Each wheel of a small robot is driven through a 17 mm hexagon socket, 12 mm wide, and this piece joins that socket to the axle. Distances run outward from the face of the axle's 15 mm collar, which a lead-in narrows to 14.4 mm at that face. The axle is 12 mm thick for 11.5 mm and then becomes an M8 thread; a 3 mm cross pin, 16 mm long, sits in it at 7 mm. The wheel's socket lies between 3 and 15 mm. Outside it come a 24 mm washer and a nut tightened to 12 N·m. The drive puts up to 5.6 N·m through the joint, and a landing up to 900 N. Wheels get changed in the field, in mud. 400 a year.

Twelve newton metres on an M8 thread pull with about 12 / (0.2 x 0.008) = 7500 N. That force should run through metal and not crush the wheel, so the hub fills the whole 15 mm between collar and washer. Its ring of contact on the collar is only 38 mm², which gives 196 MPa; I choose 7075-T6 for that.

It is turned from bar, and the hexagon is milled. A 24 mm flange, 3 mm thick, backs the wheel. The 12 mm bore ends in a 3 mm wall with an 8.2 mm hole, which gives the washer a broad seat and stays 0.5 mm clear of the axle's step.

The pin's hole is 3.4 mm, so the pin carries torque while the nut's pull passes it by. It crosses two flats, and its ends stay 0.5 mm below them, so the wheel slides over.

CAD program (OpenSCAD, mm):

```openscad
// Hex hub. It runs right through the rim: the wheel nut, at 12 N m, clamps washer and hub to the axle's collar.
//
// z runs outward from the side of the robot's hull; the collar's face lies on z = 44.

$fn = 96;
eps = 0.01;

TRACK = 286;
HULL_W = 180;
SIDE = HULL_W / 2;
HEX_AF = 17;  // the 17 mm wheel hexagon of model trucks
HEX_L = 12;
WHEEL_Z = TRACK / 2 - SIDE;
AXLE_D = 12;
COLLAR_L = 9;
BEARING_W = 8;
BEARING_Z = -7;
SPACER_L = 26;
COLLAR_Z = BEARING_Z + 2 * BEARING_W + SPACER_L;
HUB_D = 20;
HUB_FLANGE_D = 24;
HUB_Z = COLLAR_Z + COLLAR_L;
HUB_END = WHEEL_Z + HEX_L / 2;
HUB_WALL = 3;
HUB_HOLE = 8.2;
PIN_Z = 51;
PIN_HOLE = 3.4;

// The half section, (radius, z): the flange, the hexagon's blank and the bore.
module hub_profile() {
    r = HUB_D / 2;
    flange = HUB_FLANGE_D / 2;
    bore = AXLE_D / 2;
    seat = HUB_END - HEX_L;
    polygon([
        [flange - 0.5, HUB_Z], [flange, HUB_Z + 0.5],
        [flange, seat], [r, seat], [r, HUB_END - 1.8], [r - 1.8, HUB_END],
        [HUB_HOLE / 2, HUB_END], [HUB_HOLE / 2, HUB_END - HUB_WALL],
        [bore, HUB_END - HUB_WALL], [bore, HUB_Z + 0.3], [bore + 0.3, HUB_Z]
    ]);
}

module hub() {
    difference() {
        rotate_extrude() hub_profile();
        translate([0, 0, HUB_END - HEX_L])
            linear_extrude(HEX_L + eps)
                difference() {
                    circle(HUB_D);
                    circle(HEX_AF / 2 / cos(30), $fn = 6);
                }
        translate([0, 0, PIN_Z])
            rotate([90, 0, 0])
                cylinder(r = PIN_HOLE / 2, h = 2 * HUB_D, center = true);
    }
}

hub();
```
